A nylon cuff ties the wearer's thigh to the leg of an exoskeleton, and is too soft to carry its load alone. Design the piece that backs it and joins it to the leg's link. Take the cuff's centre as datum and look along the thigh, with the link below; angles run anticlockwise from the right. The shell is 84 mm in outside radius and 58 mm high, and three M3 screws come through it at mid-height, at 176°, 202° and 250°. The link's flat face lies 88 mm below the centre, with two M5 threads, 12 mm deep, 44 mm to the left and 11 mm above and below mid-height along the thigh. The link's edges are rounded, which leaves a flat strip about 9 mm wide there. A strap covers the outside of the shell from 140° to 168° and from 257° to 285°. Swinging the 4 kg leg presses up to 160 N on the far end. Each machine has a left and a right leg, so 40 are needed a year.

The arm has to follow a curve and end in a flat foot, with threads in the curve and counterbored holes in the foot. Bent sheet would need a bracket joined to it; milled from 7075-T6 it is one piece.

A blade 4 mm thick and 36 mm high lies against the shell from 170° to 255°, clear of the strap's ends. From 210° on it thickens into a gusset that runs down to the link. With 160 N at the free end, the blade bends most where the gusset starts: 160 N × 55 mm on a section of 36 × 4 mm is 92 MPa.

The two M5 heads sit in counterbores, 7 mm above the link's face. That leaves them below the curved surface, so the shell lies flat over them. The foot is 16 mm wide, but bears only on the link's 9 mm strip. There 160 N × 94 mm tips it about an edge some 4 mm from the screws, which takes 3.8 kN from the two together; at class 8.8 they clamp with about 12 kN. The M3 threads are cut straight into the arm. It is symmetrical about mid-height, so one piece serves both legs.

The part in CadQuery (millimetres):

```python
"""Cuff arm."""

import math
import cadquery as cq

CLEAR = {2.5: 2.9, 3: 3.4, 4: 4.5, 5: 5.5, 6: 6.6, 8: 9}
HEAD_ROOM = {2.5: 5.3, 3: 6.4, 4: 8, 5: 9.5, 8: 14}  # counterbores
SIDES = (-1, 1)


def polar(radius, degrees, about=(0, 0)):
    return about[0] + radius * math.cos(math.radians(degrees)), about[1] + radius * math.sin(math.radians(degrees))


LINK_HALF = 15
CUFF_PITCH = 22
CUFF_CENTRE = (44, 103)
CUFF_R = 80
CUFF_T = 4
BLADE_ARC, BLADE_T, BLADE_H, BLADE_FOOT, BLADE_GUSSET, CUFF_SEAT = (170, 255), 4, 36, 8, 210, 7  # an aluminium arm backs the shell between the strap's ends, and carries its load to the link
SHELL_SCREWS = (176, 202, 250)


def drill(points, z, d, depth):
    """Holes upwards from a height."""
    return cq.Workplane("XY", origin=(0, 0, z)).pushPoints(points).circle(d / 2).extrude(depth)


def shell_screw(radius, degrees, d, depth):
    """A hole outwards from a radius about the middle of the cuff."""
    (x, z), (c, s) = polar(radius, degrees), polar(1, degrees)
    plane = cq.Plane(origin=(x, 0, z), xDir=(0, 1, 0), normal=(c, 0, s))
    return cq.Workplane(plane).circle(d / 2).extrude(depth)


# On the link's face, from the middle of the cuff.
x, z = -CUFF_CENTRE[0], LINK_HALF - CUFF_CENTRE[1]
blade_screws = [(x, s * CUFF_PITCH / 2) for s in SIDES]

(first, last), inner = BLADE_ARC, CUFF_R + CUFF_T
outer = inner + BLADE_T

part = (
    cq.Workplane("XZ")
    .moveTo(*polar(outer, first))
    .threePointArc(polar(outer, (first + BLADE_GUSSET) / 2), polar(outer, BLADE_GUSSET))
    .lineTo(x - BLADE_FOOT, z)
    .lineTo(x + BLADE_FOOT, z)
    .lineTo(*polar(outer, last))
    .lineTo(*polar(inner, last))
    .threePointArc(polar(inner, (first + last) / 2), polar(inner, first))
    .close()
    .extrude(BLADE_H / 2, both=True)
    .cut(drill(blade_screws, z, CLEAR[5], 40))
    .cut(drill(blade_screws, z + CUFF_SEAT, HEAD_ROOM[5], 40))
)
for a in SHELL_SCREWS:
    part = part.cut(shell_screw(inner - 1, a, 3, 12))

result = part
```
